Mounting plate for a slit valve: chamber on one face, drive on the other. Heights are from the chamber's pad, positions from its centre (along, across).

- Pad 276 x 70: M8 threads at ±125, ±27.5; 8 mm pins at ±125, 0; opening 222 x 42, with 8 mm corners, to be sealed round.
- Drive feet at height 22: M8 screws at ±71.5, ±27.5; 8 mm dowels at ±71.5, 0.
- Two 32 mm rollers, 14 wide, at ±51.4, stop at height 17 on plastic discs 16 across and 4 thick.
- A bellows ring, 76 x 60, seats at height 9.5 over an O-ring of 47.5 mean diameter, 2.5 cord; M4 screws at ±29, ±17.5.
- A 35 mm stem passes the middle, swaying 1.3 mm; its 37 mm land must pass at assembly.

The gate puts 3.5 kN crosswise on the stem, 131 mm inside the pad. Vacuum 1e-7 mbar, 120 °C. 300 a year.

The plate must be tight, so every thread and pocket from the drive's side stays blind. It is milled from 22 mm 6061 and polished for vacuum.

The gate's load twists it with 3.5 × 131 = 459 N m. Over bolt rows 55 mm apart that is 4.2 kN a bolt, easy for M8. The feet screw into M8 threads 12.5 deep, whose drillings end 7.5 mm from the vacuum face.

On that face a groove with a centre line of 232 x 50 runs outside the opening and inside the bolts. At 2.7 deep it squeezes a 3.53 cord by 24%.

The bellows ring sits in a well of 78 x 62, 12.5 deep, with R10 corners for the cutter. Its O-ring groove is 1.9 deep and leaves 7.6 mm of plate. The rollers enter two pockets beside the well; the discs press into 16 mm bores there and stand 0.5 proud. A 41 mm hole clears the stem with its sway.

The model, in CadQuery:

```python
"""Bonnet: the mounting plate.

z = 0 is the drive's face and z = 22 the chamber's pad, so a height in the brief is 22 - z.
"""

import cadquery as cq

HEIGHT, WIDTH = 70, 128
G18 = 9.73  # 1/8 pipe thread; this plate has none
PITCH = {2: 0.4, 3: 0.5, 4: 0.7, 5: 0.8, 6: 1, 8: 1.25, 10: 1, G18: 0.907}
CORE = {2: 1.6, 3: 2.5, 4: 3.3, 5: 4.2, 6: 5, 8: 6.8, 10: 9, G18: 8.8}
CLEAR = {3: 3.4, 4: 4.5, 5: 5.5, 6: 6.6, 8: 9}
PRESS = 0.02  # interference of the pins
RUN_OUT = 1.6  # pitches drilled beyond a thread
PLATE_T = 18
FOOT_OUT = 15
INNER_Y = WIDTH / 2 - PLATE_T
FOOT_Y, BOLT_Z = PLATE_T + FOOT_OUT / 2, 27.5
DOWEL_D, DOWEL_L, SLIP = 8, 20, 0.02  # a dowel locates each foot on the bonnet
PIVOT_X = -11
SLIDE_W = 87.8
ROLLER_W = 15
ROLLER_D = 32
BONNET_L, BONNET_T, BONNET_C, MOUNT_Y, MOUNT_SINK = 276, 22, 1, 125, 10.5
WELL, WELL_DEPTH, STEM_HOLE = (78, 62, 10), 12.5, 41
BONNET_SEAL, BONNET_GROOVE = (232, 50, 15), (4.7, 2.7)  # centre line; width, depth
WELL_GROOVE, FOOT_TAP, FLANGE_TAP = (47.5, 3.4, 1.9), 12.5, 6.6
STOP_D = 16
STOP_T = 4
STOP_POCKET = (18, 30, 4.5)
STOP_X, STOP_Y = PIVOT_X + ROLLER_D / 2, (SLIDE_W + ROLLER_W) / 2
FLANGE_SCREWS = [(y, z) for y in (-29, 29) for z in (-17.5, 17.5)]


def underside(z):
    """A workplane at height z that looks down, so that holes go up."""
    return cq.Workplane(cq.Plane(origin=(0, 0, z), xDir=(1, 0, 0), normal=(0, 0, -1)))


def tapped(body, points, size, depth):
    return (
        body.pushPoints(points).hole(size, depth)
        .pushPoints(points).hole(CORE[size], depth + RUN_OUT * PITCH[size])
    )


def reamed(body, points, d, depth):
    return (
        body.pushPoints(points).hole(d, depth)
        .pushPoints(points).hole(round(d - 0.2, 1), depth + 1)
    )


def make_ring(outer, inner, length):
    return cq.Workplane("XY").circle(outer / 2).circle(inner / 2).extrude(length)


def rounded_block(length, width, corner, height):
    return (
        cq.Workplane("XY")
        .box(length, width, height, centered=(True, True, False))
        .edges("|Z").fillet(corner)
    )


bonnet = (
    cq.Workplane("XY")
    .box(BONNET_L, HEIGHT, BONNET_T, centered=(True, True, False))
    .edges("|Z").chamfer(BONNET_C)
    .cut(rounded_block(*WELL, WELL_DEPTH))
)

d, width, depth = WELL_GROOVE
bonnet = bonnet.cut(make_ring(d + width, d - width, depth).translate((0, 0, WELL_DEPTH)))

(long, short, corner), (width, depth) = BONNET_SEAL, BONNET_GROOVE
seal_groove = rounded_block(long + width, short + width, corner + width / 2, depth).cut(
    rounded_block(long - width, short - width, corner - width / 2, depth)
)
bonnet = bonnet.cut(seal_groove.translate((0, 0, BONNET_T - depth)))

bonnet = bonnet.copyWorkplane(underside(0)).hole(STEM_HOLE)

stop_pocket = rounded_block(*STOP_POCKET, STOP_X + 0.5)
for x in (-STOP_Y, STOP_Y):
    bonnet = bonnet.cut(stop_pocket.translate((x, 0, 0)))

# for the chamber's locating pins
bonnet = reamed(
    bonnet.copyWorkplane(cq.Workplane("XY", origin=(0, 0, BONNET_T))),
    [(-MOUNT_Y, 0), (MOUNT_Y, 0)],
    DOWEL_D + SLIP,
    DOWEL_L / 2,
)

foot_x = INNER_Y + FOOT_Y
bonnet = (
    bonnet.copyWorkplane(underside(0))
    .pushPoints([(-STOP_Y, 0), (STOP_Y, 0)])
    .hole(STOP_D, STOP_X + STOP_T)
)
bonnet = reamed(bonnet, [(-foot_x, 0), (foot_x, 0)], DOWEL_D - PRESS, DOWEL_L / 2)
bonnet = bonnet.rarray(2 * MOUNT_Y, 2 * BOLT_Z, 2, 2).cskHole(CLEAR[8], MOUNT_SINK, 90)
bonnet = tapped(
    bonnet, [(x, y) for x in (-foot_x, foot_x) for y in (-BOLT_Z, BOLT_Z)], 8, FOOT_TAP
)
bonnet = tapped(bonnet.copyWorkplane(underside(WELL_DEPTH)), FLANGE_SCREWS, 4, FLANGE_TAP)

result = bonnet
```
